Each of the two stacked compartments in a delivery robot stands between a floor plate and a ceiling plate 286 mm apart, held by one of these at every corner. M5 screws come in on its axis from both ends and reach up to 13 mm deep. Sideways there are 22 mm between the plastic liner and the plates' edge. The side covers hang on M5 pegs that stick out of its rear face, 95 mm above the floor plate in the lower compartment and 227 mm in the upper, and the pegs' height must be adjustable. A 50 N push at the top of the robot reaches each one as 12.5 N across. Eight go into a robot, so 2,400 a year.

A plain bar would need cross holes at two different heights, and slots to adjust them. A 20 × 20 mm T-slot extrusion has a slot on every face already: a nut slides to either height, and one length serves all eight places. It also fits the 22 mm that are free.

It is a stock section, so the only work is a saw cut to 286 mm and a thread in each end. The section's 4.2 mm core hole takes M5 without drilling. The threads are 16 mm deep, 3 more than the longest screw needs.

The push of 12.5 N bends an upright held at both ends by 12.5 × 143 = 1.8 N m. Reckoned as a full square, its end face starts to lift at one edge when the moment passes the clamping force times a sixth of the width. So the screw must clamp with 1.8/(0.02/6) = 540 N, which an M5 gives easily. Square ends matter more than strength, since they set the plates parallel. Nobody sees the piece, so it stays uncoated.

The model, in FreeCAD:

```python
"""Upright."""

import math

import FreeCAD as App
import Part
from FreeCAD import Vector

ROOM_H = 286
UPRIGHT_TAP_DEPTH = 16
UPRIGHT = 20
UPRIGHT_SLOT = (6.2, 1.8, 11, 6.1)
UPRIGHT_BORE = 4.2


def outline(points, radius):
    """A polygon with its corners rounded: one radius for each corner."""
    points = [Vector(x, y, 0) for x, y in points]
    corners = []
    for before, here, after, r in zip(points[-1:] + points[:-1], points, points[1:] + points[:1], radius):
        if r > 0:
            a, b = (here - before).normalize(), (after - here).normalize()
            half_turn = a.getAngle(b) / 2
            reach = r * math.tan(half_turn)
            middle = here + (b - a).normalize() * (r / math.cos(half_turn) - r)
            corners.append((here - a * reach, middle, here + b * reach))
        else:
            corners.append((here, None, here))
    edges = []
    for (start, middle, end), following in zip(corners, corners[1:] + corners[:1]):
        if middle is not None:
            edges.append(Part.Arc(start, middle, end).toShape())
        edges.append(Part.LineSegment(end, following[0]).toShape())
    return Part.Face(Part.Wire(edges))


def symmetric(half):
    """The whole outline from its right half."""
    return list(half) + [(-x, y) for x, y in half[::-1]]


def bore(diameter, depth, z=0):
    """A hole along the middle of the upright, from z upwards."""
    return Part.makeCylinder(diameter / 2, depth, Vector(0, 0, z))


opening, lip, wide, deep = UPRIGHT_SLOT
face = UPRIGHT / 2
length = Vector(0, 0, ROOM_H)

slot = outline(
    symmetric([(opening / 2, face + 1), (opening / 2, face - lip), (wide / 2, face - lip), (wide / 2, face - lip - 1.5), (wide / 2 - deep + lip + 1.5, face - deep)]),
    [0, 0, 0.4, 0.5, 0.5, 0.5, 0.5, 0.4, 0, 0],
).extrude(length)

upright = outline([(-face, -face), (face, -face), (face, face), (-face, face)], [1.5] * 4).extrude(length)
for i in range(4):
    upright = upright.cut(slot.rotated(Vector(0, 0, 0), Vector(0, 0, 1), 90 * i))

upright = upright.cut(bore(UPRIGHT_BORE, ROOM_H))
upright = upright.cut(bore(5, UPRIGHT_TAP_DEPTH, ROOM_H - UPRIGHT_TAP_DEPTH))
upright = upright.cut(bore(5, UPRIGHT_TAP_DEPTH))

result = upright
Part.show(result)
```
